This cap closes the front end of a floor-measuring trolley's instrument tube and carries the steering head. Measured from the tube's end, the bore is 114.7 mm for 11 mm, then narrows by a ramp to a 113.6 mm seal seat from 12 to 19 mm; the outside is 120.65 mm, and six countersunk M4 screws enter radially at 7 mm, every 60 degrees, one of them at the top. The head bolts on 22.5 mm ahead of the tube's end, with a face 90 mm wide that reaches from 19 mm below the tube's axis to 21 mm above it; it has M6 threads 30 mm to each side, 10 mm above and below the axis, and 5 mm dowels 30 mm to each side on the axis. The cap also offers an M4 thread for accessories, in the middle of its top and 14.5 mm ahead of the tube's end; a button-head screw shuts it. Inside, an instrument tray slides on two 4 mm dowels, 12 mm to each side and 33 mm below the axis. The joint with the head sees 64 N m, which opens its lower edge. Dust and splashes must stay out (IP54). We need 20 a year.

The cap has to seal a tube and pass a bending moment through the same floor. I turn the spigot from 6061 bar, 0.06 mm under the tube's bore, and mill the neck on the other side.

An O-ring of 110 x 2 sits in a 110.4 mm groove. Against the 113.6 mm seat it is squeezed to 1.6 mm, a fifth of its cord. It lies further in than the M4 screws, so their holes in the tube are outside the seal. The threads must not open it again from within, so each ends blind in a boss, with about 3 mm of metal left.

The head's M6 screws go in from inside, through the 6 mm floor and the 20 mm neck, with sealing washers. The lower pair works 31 mm from the upper edge, so 64 N m pulls about 1 kN on each screw. A 42 x 28 mm pocket lightens the neck between them. The dowel holes are 0.02 mm under size, so the pressed pins close them.

The part in CadQuery (millimetres):

```python
"""Front cap. Origin: the tube's axis on the flange's outer face, 2.5 mm ahead of the tube's end; z points into the tube, y up."""

import cadquery as cq

AXIS_Z = 106  # the body's axis above the floor
PITCH = {3: 0.5, 4: 0.7, 5: 0.8, 6: 1, 8: 1.25}
CORE = {3: 2.5, 4: 3.3, 5: 4.2, 6: 5, 8: 6.8}
CLEAR = {3: 3.4, 4: 4.5, 5: 5.5, 6: 6.6, 8: 9}
LEAD = 0.4  # lead-in of bores and shaft ends
PRESS = 0.02  # a dowel's or bearing's seat is so much under size, and a dowel's sliding hole so much over
DOWEL_D = 5
DOWEL_DEPTH = 8
TUBE_D = 120.65
FLANGE_T, CAP_L, CAP_FLOOR, CAP_BORE = 2.5, 21, 6, 101
PILOT_BORE, PILOT_END, PILOT_PLAY = 114.7, 13, 0.06  # the tube's ends are faced and bored; the O-rings pass the screw holes in this bore without touching
SEAL_SEAT = 113.6
SEAL_PLAY = 0.2
CAP_SPIGOT, CAP_LAND = PILOT_BORE - PILOT_PLAY, SEAL_SEAT - SEAL_PLAY
CAP_SCREW_AT, CAP_SCREW_ANGLES, CAP_SCREW_DEPTH = 9.5, range(30, 360, 60), 8
CAP_BOSS_CIRCLE, CAP_BOSS_D = 88, 11  # the bosses' tips
SEAL_GROOVE_D = 110.4
SEAL_GROOVE_W = 2.65
SEAL_AT = 15
TRAY_Z = 78
TRAY_T = 10
TRAY_DOWEL_Y = 12
PIN_D = 4
HEAD_Z, HEAD_H, HEAD_W, HEAD_CORNER, NECK_L = 87, 40, 90, 14, 20
HEAD_SCREWS = [(a * 30, z) for a in (-1, 1) for z in (9, 29)]  # across, and up from the head's underside
HEAD_DOWELS = [(a * 30, 19) for a in (-1, 1)]
NECK_POCKET = (42, 28)
NECK_SCREW_AT = 12


def tapped(plane, m, depth):
    """A blind tapped hole, drilled three pitches deeper than its thread."""
    thread = cq.Workplane(plane).circle(m / 2).extrude(-depth)
    core = cq.Workplane(plane).circle(CORE[m] / 2).extrude(-(depth + 3 * PITCH[m]))
    return thread.union(core)


def cap_blank():
    """Flange, pilot, seal groove, recess and the seats of the tray's dowels: the same at both ends of the tube. The six radial threads end blind in bosses, so that none passes the seal by."""
    seal_end = SEAL_AT + SEAL_GROOVE_W
    flange_r, spigot_r, land_r, groove_r = TUBE_D / 2, CAP_SPIGOT / 2, CAP_LAND / 2, SEAL_GROOVE_D / 2
    cap = (
        cq.Workplane("XZ")
        .polyline([
            (0, 0), (flange_r - 0.5, 0), (flange_r, 0.5), (flange_r, FLANGE_T),
            (spigot_r, FLANGE_T), (spigot_r, PILOT_END - LEAD), (spigot_r - LEAD, PILOT_END),
            (land_r, PILOT_END), (land_r, SEAL_AT), (groove_r, SEAL_AT),
            (groove_r, seal_end), (land_r, seal_end), (land_r, CAP_L - 1), (land_r - 1, CAP_L), (0, CAP_L),
        ])
        .close()
        .revolve(360, (0, 0, 0), (0, 1, 0))
    )

    bosses = (
        cq.Workplane("XY", origin=(0, 0, CAP_FLOOR))
        .polarArray((CAP_BOSS_CIRCLE + CAP_BOSS_D) / 2, CAP_SCREW_ANGLES[0], 360, len(CAP_SCREW_ANGLES))
        .circle(CAP_BOSS_D / 2)
        .extrude(CAP_L)
    )
    recess = (
        cq.Workplane("XY", origin=(0, 0, CAP_FLOOR))
        .circle(CAP_BORE / 2)
        .extrude(CAP_L)
        .cut(bosses)
        .edges("|Z")
        .filter(lambda e: abs(e.Center().y) > 1)
        .fillet(4.2)
    )
    cap = cap.cut(recess)

    screw = tapped(cq.Plane.named("YZ", origin=(spigot_r, 0, CAP_SCREW_AT)), 4, CAP_SCREW_DEPTH)
    for angle in CAP_SCREW_ANGLES:
        cap = cap.cut(screw.rotate((0, 0, 0), (0, 0, 1), angle))

    tray_dowels = (
        cq.Workplane("XY")
        .pushPoints([(side * TRAY_DOWEL_Y, TRAY_Z - TRAY_T / 2 - AXIS_Z) for side in (-1, 1)])
        .circle((PIN_D - PRESS) / 2)
        .extrude(CAP_FLOOR)
    )
    return cap.cut(tray_dowels)


drop = HEAD_Z - AXIS_Z
neck = (
    cq.Workplane("XY", origin=(0, drop, -NECK_L))
    .box(HEAD_W, HEAD_H, NECK_L, centered=(True, False, False))
    .edges("|Z and >Y")
    .fillet(HEAD_CORNER)
)
pocket = (
    cq.Workplane("XY", origin=(0, drop + HEAD_H / 2, -NECK_L))
    .box(*NECK_POCKET, NECK_L, centered=(True, True, False))
    .edges("|Z")
    .fillet(8)
)
head_screws = (
    cq.Workplane("XY", origin=(0, drop, -NECK_L))
    .pushPoints(HEAD_SCREWS)
    .circle(CLEAR[6] / 2)
    .extrude(CAP_FLOOR + NECK_L)
)
head_dowels = (
    cq.Workplane("XY", origin=(0, drop, -NECK_L))
    .pushPoints(HEAD_DOWELS)
    .circle((DOWEL_D - PRESS) / 2)
    .extrude(DOWEL_DEPTH + 2)
)
# the M4 accessory thread, drawn at its outside diameter
accessory = (
    cq.Workplane("XZ", origin=(0, drop + HEAD_H, -NECK_SCREW_AT))
    .circle(4 / 2)
    .extrude((HEAD_H - NECK_POCKET[1]) / 2)
)

result = (
    cap_blank()
    .union(neck)
    .cut(pocket)
    .cut(head_screws)
    .cut(head_dowels)
    .faces("<Z")
    .edges("%CIRCLE")
    .filter(lambda e: e.radius() < DOWEL_D / 2)
    .chamfer(LEAD)
    .cut(accessory)
)
```
